- Air lifts this part to open a hot glue valve; a spring pushes it back.
- Datum: the flat floor of the air cylinder, on its axis, valve shut.
- Cylinder: bore 20 mm, 20 mm from floor to roof. Air enters through a 3 mm hole in the floor, 7 mm off the axis.
- Needle: M3 thread, ending 11 mm above the floor. An M3 nut locks it, seated at 7.5 mm.
- Spring: 17 mm outside, 13 mm inside, seated at 5.5 mm; 90 N.
- Sealing ring: 17 x 1.5 mm.
- Air at 6 bar, stroke 1 mm, up to five strokes a second, near a block at 180 °C.
- The part must never rest on the floor, so that the needle can close fully.
- Quantity: 300 yearly.

At 6 bar the 20 mm bore, less the 3 mm needle, gives 184 N, enough to overcome the 90 N spring. The piston is turned from brass bar, which runs well in the bore and threads cleanly.

Its body is 5 mm thick and 19.9 mm across. Set on the needle's thread, it stands 0.5 mm above the floor, so the needle seats first and air can spread beneath.

The ring groove is 2 mm wide with a 17.5 mm root. That leaves 1.25 mm for the 1.5 mm cord, a 17% squeeze. A land of 1.5 mm stands on each side, and a small chamfer leads into the bore.

A 12.5 mm hub, 2 mm high, centres the spring and gives the nut its seat. It also lengthens the M3 thread to 7 mm. Over about 33 mm² of thread, 184 N makes less than 6 MPa.

The part in OpenSCAD (millimetres):

```openscad
// Needle piston. z = 0 is its underside, 0.5 mm above the cylinder's floor with the valve shut; z points up, toward the spring.

$fn = 96;
eps = 0.01;

NEEDLE_D = 3;
PISTON_T = 5;
PISTON_HUB = [12.5, 7]; // diameter, z of its top

// (diameter, z)
PISTON_PROFILE = [
    [19.3, 0], [19.9, 0.3], [19.9, 1.5],
    [17.5, 1.5], [17.5, 3.5],
    [19.9, 3.5], [19.9, PISTON_T],
    [PISTON_HUB[0], PISTON_T], PISTON_HUB
];

// Revolves a profile of (diameter, z) about Z.
module turn(profile) {
    rotate_extrude()
        polygon([
            [0, profile[0][1]],
            for (p = profile) [p[0] / 2, p[1]],
            [0, profile[len(profile) - 1][1]]
        ]);
}

difference() {
    turn(PISTON_PROFILE);

    // A thread is drawn at its major diameter.
    translate([0, 0, -eps])
        cylinder(d = NEEDLE_D, h = PISTON_HUB[1] + 2 * eps);
}
```
